Each front arm of a folding drone is a channel, open below, with wires inside. This part closes it. Measure x along the arm from its hinge and z up from the hinge root's underside, in mm.

- The arm's edges lie at z = 2.1. It is 10 wide with 0.9 walls, has a round root of 13.4 at x = 0, and meets a motor cup of 20.2 diameter at x = 85.5. From x = 71 it widens toward the cup, to 14.4 at x = 78.6.
- The frame lies under the root at z = -0.2.
- A hinge cam of 11.1 diameter slides along the hinge axis. Two lugs on it, 1.6 wide, reach to radius 6.5 along x and move between z = 0.9 and 3.35. They must not turn, against 0.12 N m. Before the arm is mounted, a spring pushes the cam down with 14 N, and it must stay in.
- A 3.4 boss with a pilot hole comes down to z = 2.5 at x = 12.
- A lamp window fills the inside of one wall from x = 36.3 to 55.3.
- A knock on the leg twists the arm with 0.55 N m.
- Quantity: 100,000 a year.

Twist is the main load. An open channel of 0.9 mm walls is about a hundred times softer in torsion than a closed box, so this cover has to work as the fourth wall. It is moulded in glass-filled nylon with a 0.9 mm floor, and bonded along both edges. The box encloses about 85 mm², so the seam carries 550 / (2 x 85) = 3.2 N/mm.

Tongues 0.8 mm thick stand 1.3 mm above the seam inside the walls. They place the cover and widen the bond. They stop between x = 35 and 57, where the lamp window sits.

At the root a round eye passes the cam, and two keyways hold its lugs. The keyways have a floor 0.8 mm thick, so the spring can't push the cam out of a loose arm. The lugs press on their sides with about 10 N each.

The spring also pushes the cover off while the glue is wet. One screw at x = 12, in a sunk well, holds the cover meanwhile, but not its root. The spring pushes 12 mm away from the screw. Even with the full channel section of the cover (2.8 mm⁴, 8,000 MPa) the root sags by 14 x 12³ / (3 x 8,000 x 2.8) = 0.36 mm, and the thin rim round the eye sags more. The frame is only 0.2 mm below, so an arm that cured like this would rub. The arm's hub, 5 mm in diameter, passes through the cam and stands 0.9 mm out of the root. A flat clamp with a 6 mm hole for the hub must press root and cam flush with 25 N until the glue has set.

CAD program (build123d, mm):

```python
"""Front arm cover."""

import math
from build123d import *

DRAFT = math.tan(math.radians(0.8))
ARM = 85.5
CLEAR = 1.9
BOSS = 3.6
WELL = 3.6
ARM_HALF = 5
ARM_WALL, ARM_SPLIT = 0.9, 2.1  # the seam over the closing shell
ROOT_D = 13.4
CUP_D = 20.2
BARS = {"front": ((0, 5, 0, 9.7, 0.3), (14, 5, 0, 9.7, 0.3), (20, 5, 0, 10.5, 1.4), (71, 5, 0, 10.5, 1.4), (73.5, 5.3, -0.3, 9, 0.3), (78.6, 7.2, -1.6, 9, 0.3)),
        "rear": ((0, 5, 0, 9.7, 0.3), (15.5, 5, 0, 9.7, 0.3), (21, 5, -1.5, 10.2, 1.4), (71, 5, -1.5, 10.2, 1.4), (73.5, 5.3, -0.7, 9, 0.3), (78.6, 7.2, -1.2, 9, 0.3))}
ARM_SCREW, ARM_SCREW_Z = 12, 1.5  # with a clamp on the root, it holds the closing shell against the cam's spring while the adhesive cures
TONGUE, TONGUES = (0.8, 1.3), {"front": ((19, 35), (57, 70)), "rear": ((22, 28), (42, 48), (63, 69))}  # of the closing shell, inside the arm's walls
DRUM_Z = 3.35
CAM_D = 11.1
CAM_LUG, KEYWAY_FLOOR = (6.5, 1.6), 0.8  # radius and width; the floor keeps the cam in the loose arm
GLUE = 0.1


def both(half):
    """The whole of an outline or a pattern from its left half."""
    return [*half, *((-x, *rest) for x, *rest in reversed(half))]


def outline(corners, inset=0.0, z=0.0):
    """A closed wire through corners (x, y, radius), counter-clockwise, moved inward by inset."""
    points, bends, edges = [Vector(x, y, z) for x, y, _ in corners], [], []
    for k, (_, _, r) in enumerate(corners):
        a, b = (points[k] - points[k - 1]).normalized(), (points[(k + 1) % len(points)] - points[k]).normalized()
        turn = math.atan2(a.cross(b).Z, a.dot(b))
        inward = Vector(0, 0, 1).cross(a + b).normalized()
        tip = points[k] + inward * (inset / math.cos(turn / 2))
        r = max(r - math.copysign(1, turn) * inset, 0.15) if r else 0
        reach = r * abs(math.tan(turn / 2))
        bends.append((tip - a * reach, tip + inward * math.copysign(r / math.cos(turn / 2) - r, turn), tip + b * reach))
    for k, bend in enumerate(bends):
        if corners[k][2]:
            edges.append(Edge.make_three_point_arc(*bend))
        edges.append(Edge.make_line(bend[2], bends[(k + 1) % len(bends)][0]))
    return Wire(edges)


def stack(corners, *levels):
    """The outline lofted through levels (z, inset): a wall with its draft and chamfers."""
    return Solid.make_loft([outline(corners, inset, z) for z, inset in levels], ruled=True)


def rectangle(x0, x1, y0, y1, r=0):
    (x0, x1), (y0, y1) = sorted((x0, x1)), sorted((y0, y1))
    return [(x0, y0, r), (x1, y0, r), (x1, y1, r), (x0, y1, r)]


def brick(x0, x1, y0, y1, z0, z1, r=0):
    return Solid.extrude(Face(outline(rectangle(x0, x1, y0, y1, r), 0, z0)), (0, 0, z1 - z0))


def rib(x0, x1, y0, y1, root, tip, r=0):
    """A block of this size at its tip, with draft toward its root."""
    return stack(rectangle(x0, x1, y0, y1, r), (root, -DRAFT * abs(tip - root)), (tip, 0))


def peg(x, y, z0, z1, d0, d1=None):
    at = Plane((x, y, z0), z_dir=(0, 0, math.copysign(1, z1 - z0)))
    return Solid.make_cone(d0 / 2, d1 / 2, abs(z1 - z0), at) if d1 else Solid.make_cylinder(d0 / 2, abs(z1 - z0), at)


def post(x, y, root, tip, d):
    """A round boss or core of diameter d at its tip, with draft toward its root."""
    return peg(x, y, root, tip, d + 2 * DRAFT * abs(tip - root), d)


def cut(*solids):
    add(list(solids), mode=Mode.SUBTRACT)


def keel(rows, under=0.0, high=ARM_SPLIT):
    """The arm's closing shell up to high, or the room in it."""
    def section(s, half, bottom, *_):
        bottom, bevel = bottom + under, 0.7 - under * 0.4
        side = [(half - under + DRAFT * (z - ARM_SPLIT), z) for z in (bottom + bevel, high)]
        return Wire.make_polygon([(s, y, z) for y, z in both([(side[0][0] - bevel, bottom), *side])])
    return Solid.make_loft([section(*row) for row in rows], ruled=True)


def arm_well():
    return post(ARM_SCREW, 0, -3, ARM_SCREW_Z, WELL - 0.1)


def keel_room(end, under):
    rows = BARS[end]
    return keel([(CAM_LUG[0] + 1.3, *rows[0][1:]), *rows[1:-1]], under, ARM_SPLIT + 1)


def cam_room():
    """The closing shell's eye round the cam, and the two blind keyways that turn the cam and keep it in."""
    r, half = CAM_LUG[0] + 0.15, CAM_LUG[1] / 2 + 0.08
    return [peg(0, 0, 0, DRUM_Z + 1, CAM_D + 0.25, CAM_D + 0.35), brick(-r - 1, r, -half, half, KEYWAY_FLOOR, DRUM_Z + 1)]


end = "front"

# bonded along both walls, it closes the arm to a box, which bears a sideways knock on the leg
rows, (thick, high) = BARS[end], TONGUE
wall, floor = ARM_HALF - ARM_WALL - GLUE / 2, rows[2][2] + 0.6
with BuildPart() as cover:
    add([keel(rows) & brick(0, ARM - 8.7, -20, 20, -5, 5), post(0, 0, ARM_SPLIT, 0, ROOT_D - 0.06)])
    cut(peg(ARM, 0, -5, 5, CUP_D + 0.35), keel_room(end, ARM_WALL))
    add([post(ARM_SCREW, 0, 0.5, ARM_SCREW_Z + 1.5, WELL + 1.8), *(rib(x0, x1, -1.9, 1.9, ARM_SPLIT - 0.5, DRUM_Z - 0.1) for x0, x1 in ((-6.3, -4), (4, 7.6)))])
    for s in (1, -1):
        add([stack(rectangle(x0, x1, s * (wall - thick), s * wall), (floor, 0), (ARM_SPLIT + high - 0.4, 0.03), (ARM_SPLIT + high, 0.2)) for x0, x1 in TONGUES[end]])
        add([brick(x0 + 0.1, x1 - 0.1, s * (wall - 0.2), s * (wall + 0.2), floor + 0.1, ARM_SPLIT) for x0, x1 in TONGUES[end]])
    cut(*cam_room(), arm_well(), *(peg(ARM_SCREW, 0, z, 5, d) for z, d in ((0, CLEAR), (ARM_SCREW_Z + 1, BOSS - 0.1))))

result = cover.part
```
